Two of these bars tie a pair of arms into a stiff foot frame for a folding book stand, so the shop needs 4,000 a year. The arms are 8 mm thick and 20 mm wide, with their inner faces 66 mm apart. Each has square slots of 8.15 mm on its centre line. One of the slots is centred in the arm's round end, of 10 mm radius, and that end stands on the table at a changing angle: the arms must touch, never the bar. Someone may pull with 100 N at the middle of the bar, across the arms. The frame has to stay square and free of play in dry and damp rooms.

The bar at the round ends settles the width. At 16 mm wide and 8 mm thick, its corners lie √(8² + 4²) = 8.9 mm from the centre, inside the arms' 10 mm radius. At the arms' full 20 mm they would lie at 10.8 mm and touch the table.

It is laser-cut from 8 mm birch plywood. The thickness of such sheets strays by some tenths of a millimetre, enough to jam in the slots or rattle in them, so each batch is measured first, and the arms' slots and the bar's shoulders are cut to what it measures. A tab 8 mm wide at each end fills the arm's thickness, with 0.15 mm for glue, and makes the bar 82 mm long. Beside each tab a 4 mm shoulder bears on the arm; the shoulders set the 66 mm spacing and keep the frame square. The tabs' corners are cut back 0.5 mm so that they start easily.

A 100 N pull at the middle gives 100 × 66 / 4 / (8 × 16² / 6) = 4.8 MPa, which is little for plywood.

The part in FreeCAD (millimetres):

```python
"""Short crossbar."""

import FreeCAD as App
import Part
from FreeCAD import Vector

PLY = 8  # set to each batch as measured: the arms' slots and this bar's shoulders follow it
TAB_W, TAB_CHAMFER = 8, 0.5
FOOT_W = 82
FOOT_BAR_W = 16
FOOT_X = (FOOT_W - PLY) / 2
arm_x = FOOT_X
width = FOOT_BAR_W


def centred_box(length, depth, height):
    corner = Vector(-length / 2, -depth / 2, -height / 2)
    return Part.makeBox(length, depth, height, corner)


tabs = centred_box(2 * arm_x + PLY, TAB_W, PLY)
upright_edges = [e for e in tabs.Edges if e.BoundBox.ZLength > PLY / 2]
tabs = tabs.makeChamfer(TAB_CHAMFER, upright_edges)
bar = centred_box(2 * arm_x - PLY, width, PLY).fuse(tabs).removeSplitter()

result = bar
Part.show(result)
```
